The throwing head of our ball launcher tilts by hand and must stay put even when its clamping knob is undone. One of its two pivots does this with a constant drag. You are designing the journal of that pivot.

From the fixed ear's face outward, the stack is: a rubber washer of 1.5 mm with a 12 mm bore; the head's acrylic cheek, 5 mm thick with an 8 mm bore; a steel washer of 2 mm with an 8.4 mm bore; and four disc springs, 16 x 8.2 mm. The springs push with 320 N when held at 3.2 mm, and that force must not depend on how hard anyone tightens the screw. The ear has an M5 brass insert, flush with its face and 7 mm deep.

The cheek turns through 50° altogether. Indoor use, 300 a year.

The drag depends on the springs' length, so the bush sets that length as a solid stop. An M5 screw clamps it against the ear's insert, and a flange at its outer end holds the springs. From ear to flange it measures 1.5 + 5 + 2 + 3.2 = 11.7 mm. Tightening the screw further only squeezes the brass.

The journal is 7.94 mm across, for a free fit in the cheek's 8 mm bore, and also centres the washer and the springs. The screw passes through a 5.1 mm bore.

The flange is 14 mm wide and 1.5 mm thick. The springs' 320 N shear its root with 320/(π x 7.94 x 1.5) = 9 MPa.

Brass turns quickly from bar and runs dry in acrylic. A small chamfer at the inner end helps it into the stack.

CAD program (FreeCAD, mm):

```python
"""Drag bush. The far cheek's journal. The tilt screw is locked on it, and its flange holds the disc springs at their length:
they drag with 1.7 N m against the head's 0.75, so that it stays when the knob is undone."""

import FreeCAD as App
import Part
from FreeCAD import Vector

PANEL = 5
FRICTION_T, TILT_WASHER, DISC_STACK = 1.5, (24, 8.4, 2), (16, 8.2, 3.2)  # four disc springs in series, 4.2 free: 320 N
BUSH_D, BUSH_BORE, BUSH_FLANGE = 8, 5.1, (14, 1.5)
TILT_STACK = FRICTION_T + PANEL + TILT_WASHER[2]
DRAG_BUSH_L = TILT_STACK + DISC_STACK[2]


def boss(d, z0, z1):
    return Part.makeCylinder(d / 2, z1 - z0, Vector(0, 0, z0))


def rims(part, *places):
    """The round edges of a turned part at these (diameter, z)."""
    return [e for e in part.Edges if isinstance(e.Curve, Part.Circle) and any(abs(2 * e.Curve.Radius - d) < 1e-3 and abs(e.Curve.Center.z - z) < 1e-3 for d, z in places)]


flange, thick = BUSH_FLANGE
bush = boss(BUSH_D - 0.06, 0, DRAG_BUSH_L)
bush = bush.fuse(boss(flange, DRAG_BUSH_L, DRAG_BUSH_L + thick)).removeSplitter()
bush = bush.makeChamfer(0.3, rims(bush, (BUSH_D - 0.06, 0)))
bush = bush.cut(boss(BUSH_BORE, 0, DRAG_BUSH_L + thick))

result = bush
Part.show(result)
```
